- This pinion takes the torque of a moulded 50-tooth wheel and passes it to the next gear in a small servo.
- Datum: its lower end face, which rests on a bush. Another gear on the same pin starts at 4.0 mm up.
- It turns on a still, hardened pin of 1.49 mm, which is dropped in from above.
- The moulded wheel lies from 0.1 to 1.3 mm up. Its socket has twelve grooves, 3.8 mm across and 0.56 wide, round a 3.2 mm hole.
- Driven gear: 48 teeth, module 0.3, 20°, profile shift -0.45, at 9.0 mm centres, from 1.9 to 3.4 mm up, with 0.3 mm of float. The ratio is 4:1.
- Load: 27 mN m at stall; 3,900 rpm unloaded.
- Greased; 50,000 a year.

A 4:1 ratio against 48 teeth gives twelve. So few teeth would be undercut at 20°, so a profile shift of +0.4 thickens them, and the tip circle is 4.44 mm. The force is modest: 27 mN m / 1.8 mm = 15 N.

Free-cutting brass carries that, runs well on a hardened pin and is quick to turn and hob from bar. The pinion is its own bearing, with a bore reamed to 1.5 mm over the full 4.0 mm, so no separate bush is needed.

Over the lower 1.3 mm the teeth are turned down to 3.9 mm. They press into the wheel's grooves 0.1 mm tight and drive it by their shape, so the torque doesn't depend on grip in plastic. The shoulder above them sets the wheel's height. The upper end of the bore has a 0.3 mm chamfer to catch the pin.

CAD program (CadQuery, mm):

```python
"""First pinion."""

import math
import cadquery as cq

LEAD_IN = 0.3  # chamfer at the mouth of a seat
WELL_Z = 23.7
PRESSURE_ANGLE, SHIFT, BACKLASH = 20, 0.4, 0.015
FIRST_PINION = (0.3, 12, SHIFT, BACKLASH)
EDGE = 0.1  # chamfer on turned edges
BORE_D = 1.5  # H7, reamed
END_FLOAT, GEAR_GAP = 0.3, 0.3  # of the gears on each axis, and between overlapping faces once that float is taken up
BUSH_FLANGE_T = 0.3
SMALL_STUB = (3.9, 3.2, 0.56)
FIRST_STUB_L = 1.3
SECOND_WHEEL_T = 1.5
FIRST_Z = WELL_Z + BUSH_FLANGE_T
SECOND_WHEEL_Z = FIRST_Z + FIRST_STUB_L + END_FLOAT + GEAR_GAP
THIRD_Z = SECOND_WHEEL_Z + SECOND_WHEEL_T + END_FLOAT + GEAR_GAP
FIRST_PINION_L = THIRD_Z - FIRST_Z


def tan(degrees):
    return math.tan(math.radians(degrees))


def tip_d(gear):
    module, teeth, shift, _ = gear
    return module * (teeth + 2 + 2 * shift)


def gear_outline(gear):
    """Involute teeth, 2.25 modules deep, the first one on +x."""
    module, teeth, shift, backlash = gear
    pitch_r, tip_r = module * teeth / 2, tip_d(gear) / 2
    root_r, base_r = tip_r - 2.25 * module, pitch_r * math.cos(math.radians(PRESSURE_ANGLE))
    thickness = module * (math.pi / 2 + 2 * shift * tan(PRESSURE_ANGLE)) - backlash

    def involute(r):
        angle = math.acos(min(base_r / r, 1))
        return math.tan(angle) - angle

    def polar(r, tooth, angle=0):
        angle += 2 * math.pi * tooth / teeth
        return r * math.cos(angle), r * math.sin(angle)

    def flank(r, tooth, side):
        return polar(r, tooth, side * (thickness / 2 / pitch_r + involute(pitch_r) - involute(r)))

    foot_r = max(root_r, base_r)
    middle_r = (foot_r + tip_r) / 2
    outline = cq.Workplane("XY").moveTo(*flank(root_r, 0, -1))
    for tooth in range(teeth):
        if foot_r > root_r:
            outline = outline.lineTo(*flank(foot_r, tooth, -1))
        outline = (
            outline.threePointArc(flank(middle_r, tooth, -1), flank(tip_r, tooth, -1))
            .threePointArc(polar(tip_r, tooth), flank(tip_r, tooth, 1))
            .threePointArc(flank(middle_r, tooth, 1), flank(foot_r, tooth, 1))
        )
        if foot_r > root_r:
            outline = outline.lineTo(*flank(root_r, tooth, 1))
        outline = outline.threePointArc(polar(root_r, tooth + 0.5), flank(root_r, tooth + 1, -1))
    return outline.close()


def pinion_blank(gear, length, stub_d, stub_l):
    """The turned outline of a pinion from z = 0 up, as (diameter, z); the stub is at the lower end."""
    d = tip_d(gear)
    foot = [(stub_d - 4 * EDGE, 0), (stub_d, 2 * EDGE), (stub_d, stub_l), (d, stub_l)]
    return [*foot, (d, length - EDGE), (d - 2 * EDGE, length)]


def pinion(gear, length, bore_d, stub_d, stub_l):
    section = [((d + 0.002) / 2, z) for d, z in pinion_blank(gear, length, stub_d, stub_l)]
    blank = (
        cq.Workplane("XZ")
        .polyline([(0, 0), *section, (0, length)])
        .close()
        .revolve(360, (0, 0), (0, 1))
    )
    return (
        gear_outline(gear)
        .extrude(length)
        .intersect(blank)
        .faces(">Z")
        .workplane(origin=(0, 0, length))
        .cskHole(bore_d, bore_d + 2 * LEAD_IN, 90)
    )


result = pinion(FIRST_PINION, FIRST_PINION_L, BORE_D, SMALL_STUB[0], FIRST_STUB_L)
```
